This is the front end of a 400 W servo motor: it bolts the motor to a machine and holds the front bearing, which loads it with 266 N across and up to 108 N forward, while the motor's 3.82 N m passes through. From the mounting face, the machine side has four M5 screws on a 70 mm circle within a 60 mm square and a 50 h7 register 3 mm high; a seal cap needs a 48 mm recess 3.5 mm deep with a 30 mm pilot bore, and the 35 x 11 mm bearing starts 5 mm behind the face. The motor's tube, bored 53 H7 for an O-ringed spigot, meets it 7.5 mm behind the face with a 1.5 mm pin (12.5 and 27.7 mm off centre) and four M3 screws (16.3 and 26.3 mm off), while three M3 screws from each side, for the cap and for a bearing retainer, share a 41 mm circle. The retainer's recess is 1 mm deep, so the bearing stands 1.2 mm out of the hub to be clamped; 100,000 are needed yearly.

At 100,000 a year a die-casting in A380 suits this mix of plate, hub and pockets, with the register, spigot and bearing seat turned afterwards.

The bearing rests against a 1.5 mm lip. Forward thrust shears it at 108 / (π × 35 × 1.5) = 0.65 MPa. Recess and register leave a ring 1 mm thick round the seal cap.

Three pockets, 8 mm deep, core the hub out between the screws. They leave about 2 mm to the bearing seat and 1.6 mm under the O-ring groove, so the casting has no thick lump there. The groove is 1.2 mm deep for a 1.5 mm cord, a 20% squeeze.

The three M3 threads go right through, so cap and retainer screws use the same holes from opposite sides. The four tie-screw holes stop at 6.2 mm and leave the mounting face whole. The M5 holes are 5.5 mm, with about 2 mm of metal left outside them at the plate's corners.

The part in FreeCAD (millimetres):

```python
"""Front flange."""

import math
import FreeCAD as App
import Part
from FreeCAD import Vector

FRAME = 60
FLANGE_T = 7.5
PORT = (16.3, 26.3)  # how far each tie screw lies from the two centre lines
M3 = 3
LEAD_IN, BREAK = 0.5, 0.3  # chamfers of seats and edges
SLIP = 0.02  # play of a spigot or a bonded seat, off its diameter
BOLT_CIRCLE, BOLT_HOLE = 70, 5.5
BOLT = BOLT_CIRCLE / 2 * math.cos(math.radians(45))
BOSS_D, BOSS_H = 49.99, 3
FLANGE_CORNER, FLANGE_BLEND, FLANGE_DRAFT, FLANGE_EDGE = 3.5, 3, 1.5, 0.3
FLANGE_BREAK = 0.2  # round the rear face and its mounting holes, which stand out from the housing
RECESS_D, RECESS_AT = 48, -3.5
LIP_D = 30
HUB_END_AT = -14.8
POCKET_R, POCKET_W, POCKET_ARC, POCKET_DEPTH, POCKET_DRAFT = 21.7, 4.5, 86, 8, 3
TIE_THREAD = 5.3
TIE_DRILL = 6.2
DOWEL = (-12.5, -27.7)
DOWEL_HOLE = 1.8
DOWEL_DEPTH = 4
CAP_SCREW_R = 20.5
FRONT_BEARING, FRONT_BEARING_AT = (15, 35, 11, 21.4), -5  # 6202
SMALL_SPIGOT = 53
GROOVE_W = 2
GROOVE_DEPTH = 1.2
GROOVE_LAND = 1.2
ORIGIN, AXIS = Vector(0, 0, 0), Vector(0, 0, 1)


def tan(angle):
    return math.tan(math.radians(angle))


def polar(radius, angle):
    return radius * math.cos(math.radians(angle)), radius * math.sin(math.radians(angle))


def around(corners, count):
    """Points (x, y) or corners (x, y, radius), repeated evenly round the axis."""
    turns = [polar(1, 360 * k / count) for k in range(count)]
    return [(x * c - y * s, x * s + y * c, *radius) for c, s in turns for x, y, *radius in corners]


def outline(corners, z=0):
    """A closed wire through corners (x, y) or (x, y, radius), at height z."""
    points = [Vector(c[0], c[1], z) for c in corners]
    bends = []
    for before, point, after, corner in zip(points[-1:] + points, points, points[1:] + points[:1], corners):
        if len(corner) == 2:
            bends.append((point,))
            continue
        radius = corner[2]
        a, b = (point - before).normalize(), (after - point).normalize()
        half = a.getAngle(b) / 2
        setback = radius * math.tan(half)
        middle = point + (b - a).normalize() * (radius / math.cos(half) - radius)
        bends.append((point - a * setback, middle, point + b * setback))
    edges = []
    for bend, following in zip(bends, bends[1:] + bends[:1]):
        if len(bend) == 3:
            edges.append(Part.Arc(*bend).toShape())
        edges.append(Part.LineSegment(bend[-1], following[0]).toShape())
    return Part.Wire(edges)


def drawn_in(corners, by):
    """Anticlockwise corners (x, y, radius) with every side moved inward."""
    moved = []
    for before, (x, y, radius), after in zip(corners[-1:] + corners, corners, corners[1:] + corners):
        a = Vector(x - before[0], y - before[1], 0).normalize()
        b = Vector(after[0] - x, after[1] - y, 0).normalize()
        shift = AXIS.cross(a + b) * (by / (1 + a.dot(b)))
        moved.append((x + shift.x, y + shift.y, radius - math.copysign(1, a.cross(b).z) * by))
    return moved


def drafted(corners, *rows):
    """Sections to loft, one for each row (z, how far the outline is drawn in)."""
    return [outline(drawn_in(corners, by), z) for z, by in rows]


def revolved(corners, angle=360):
    """A half section (radius, z), revolved round the Z axis from the XZ plane."""
    section = Part.Face(outline(corners)).rotated(ORIGIN, Vector(1, 0, 0), 90)
    return section.revolve(ORIGIN, AXIS, angle)


def flange_corners():
    side = FRAME / 2
    return around([(side, side - FLANGE_CORNER, FLANGE_BLEND), (side - FLANGE_CORNER, side, FLANGE_BLEND)], 4)


def spigot(bore, root, tip):
    """Outside of a spigot with its O-ring groove, from root to tip."""
    r, floor, way = (bore - SLIP) / 2, bore / 2 - GROOVE_DEPTH, math.copysign(1, tip - root)
    near, far = root + way * GROOVE_LAND, root + way * (GROOVE_LAND + GROOVE_W)
    return [(r, root), (r, near), (floor, near), (floor, far), (r, far), (r, tip - way * BREAK), (r - BREAK, tip)]


TIE_PORTS = around([(-PORT[0], PORT[1])], 4)
BOLT_HOLES = around([(BOLT, BOLT)], 4)
CAP_ANGLES = (90, 210, 330)
CAP_SCREWS = [polar(CAP_SCREW_R, a) for a in CAP_ANGLES]


def flange_pockets():
    """Three pockets that core the hub out between the screws."""
    bottom, top = HUB_END_AT - 1, HUB_END_AT + POCKET_DEPTH
    wide = POCKET_W / 2
    narrow = wide - (top - bottom) * tan(POCKET_DRAFT)
    middle = revolved([(POCKET_R - wide, bottom), (POCKET_R + wide, bottom),
                       (POCKET_R + narrow, top, 1), (POCKET_R - narrow, top, 1)], POCKET_ARC)
    # the round ends, each half a turn about its own centre
    end = revolved([(0, bottom), (wide, bottom), (narrow, top, 1), (0, top)], 180)
    first = end.rotated(ORIGIN, AXIS, 180).translated(Vector(POCKET_R, 0, 0))
    last = end.translated(Vector(POCKET_R, 0, 0)).rotated(ORIGIN, AXIS, POCKET_ARC)
    pocket = middle.multiFuse([first, last]).removeSplitter()
    return [pocket.rotated(ORIGIN, AXIS, angle + 60 - POCKET_ARC / 2) for angle in CAP_ANGLES]


def flange_plate():
    """The square plate, chamfered round both faces."""
    slope = tan(FLANGE_DRAFT)
    lean = (FLANGE_T - FLANGE_EDGE) * slope
    rear = [(-FLANGE_T, FLANGE_BREAK), (FLANGE_BREAK - FLANGE_T, FLANGE_BREAK * slope)]
    return Part.makeLoft(drafted(flange_corners(), *rear, (-FLANGE_EDGE, lean), (0, lean + FLANGE_EDGE)), True, True)


seat, boss, recess = FRONT_BEARING[1] / 2, BOSS_D / 2, RECESS_D / 2
flange = flange_plate().multiFuse([
    revolved([(0, BOSS_H), (boss - BREAK, BOSS_H), (boss, BOSS_H - BREAK), (boss, 0), (0, 0)]),
    revolved([(0, -FLANGE_T), *spigot(SMALL_SPIGOT, -FLANGE_T, HUB_END_AT), (0, HUB_END_AT)]),
]).removeSplitter()
bore = [(recess, BOSS_H), (recess, RECESS_AT), (LIP_D / 2 + BREAK, RECESS_AT), (LIP_D / 2, RECESS_AT - BREAK), (LIP_D / 2, FRONT_BEARING_AT),
        (seat, FRONT_BEARING_AT), (seat, HUB_END_AT + LEAD_IN), (seat + LEAD_IN, HUB_END_AT)]
flange = flange.cut(revolved([(0, BOSS_H), *bore, (0, HUB_END_AT)]))
for pocket in flange_pockets():
    flange = flange.cut(pocket)

holes = []
for x, y in BOLT_HOLES:
    holes.append(Part.makeCylinder(BOLT_HOLE / 2, FLANGE_T, Vector(x, y, -FLANGE_T)))
    holes.append(Part.makeCone(BOLT_HOLE / 2, BOLT_HOLE / 2 + FLANGE_EDGE, FLANGE_EDGE, Vector(x, y, -FLANGE_EDGE)))
    holes.append(Part.makeCone(BOLT_HOLE / 2 + FLANGE_BREAK, BOLT_HOLE / 2, FLANGE_BREAK, Vector(x, y, -FLANGE_T)))
for x, y in CAP_SCREWS:
    holes.append(Part.makeCylinder(M3 / 2, BOSS_H - HUB_END_AT + 2, Vector(x, y, HUB_END_AT - 1)))
holes.append(Part.makeCylinder(DOWEL_HOLE / 2, DOWEL_DEPTH, Vector(*DOWEL, -FLANGE_T)))
for x, y in TIE_PORTS:
    holes.append(Part.makeCylinder(M3 / 2, TIE_THREAD, Vector(x, y, -FLANGE_T)))
    holes.append(Part.makeCylinder((M3 - 0.5) / 2, TIE_DRILL, Vector(x, y, -FLANGE_T)))
for hole in holes:
    flange = flange.cut(hole)

result = flange.removeSplitter()
Part.show(result)
```
